If a robot's suction gripper loses its vacuum, four of these catch the sheet from below. Each turns 90 degrees in half a second on a pneumatic actuator of 10 N m, whose output face is 56 mm across and has two M6 threads 16 mm to each side of the pivot. The sheet's edge runs 60 mm from the pivot and its underside lies under 4 mm above the output face. Parked, two of them point at each other along that edge, with their pivots 869 mm apart. A sheet of 35 kg may come down on the tips, and twice its weight acts while the arm moves. 3,200 a year.

Length first: two parked fingers share 869 mm, so each may reach at most 434 from its pivot. I take 420. That leaves 29 mm between the tips and puts 360 mm of finger under the sheet.

A quarter of the sheet is about 90 N. Near the tip, 384 mm beyond the outer screw, it makes 35 N m. A flat blade of 7.94 mm, with 60 mm of width left beside the screw's hole, sees 55 MPa, or about 110 with the load doubled. The sheet also falls nearly 4 mm before it lands. On a blade that gives 6 mm under the doubled load, that makes 1 + √(1 + 2 × 4 / 6), or 2.5 times as much: about 280 MPa at worst, and S355 yields at 355. Under the sheet at rest the tip sinks about 3 mm; aluminium of the same size would sink three times as far. In the worst fall the steel tip dips 2.5 × 6, or about 15 mm.

The blade tapers from a radius of 34 mm at the pivot to 20 at the tip, as the moment does. It weighs 1.5 kg, and swinging it in half a second takes under 2 N m. S355 plate is laser-cut, with two 6.6 mm holes, and blackened. The ends are round in plan only: what keeps them from catching the sheet is the gap of under 4 mm, and a sheet whose edge hangs lower than that is struck.

The part in CadQuery (millimetres):

```python
"""Finger."""

import math
import cadquery as cq

CLEARANCE = {3: 3.4, 4: 4.5, 5: 5.5, 6: 6.6, 8: 9, 10: 11, 12: 13.5, 16: 17.5, 20: 24, 24: 25}
GRIPPER = dict(finger=420, finger_thick=7.94)

FINGER_SCREWS = [(-16, 0), (16, 0)]

g = GRIPPER
root, tip = 34, 20  # end radii
tip_x = g["finger"] - tip

# Direction from each end's centre to its upper tangent point
c = (root - tip) / tip_x
s = math.sqrt(1 - c**2)

finger = (
    cq.Workplane("XY")
    .moveTo(root * c, -root * s)
    .lineTo(tip_x + tip * c, -tip * s)
    .threePointArc((g["finger"], 0), (tip_x + tip * c, tip * s))
    .lineTo(root * c, root * s)
    .threePointArc((-root, 0), (root * c, -root * s))
    .close()
    .extrude(g["finger_thick"])
    .faces(">Z")
    .workplane(origin=(0, 0, 0))
    .pushPoints(FINGER_SCREWS)
    .hole(CLEARANCE[6])
)

result = finger
```
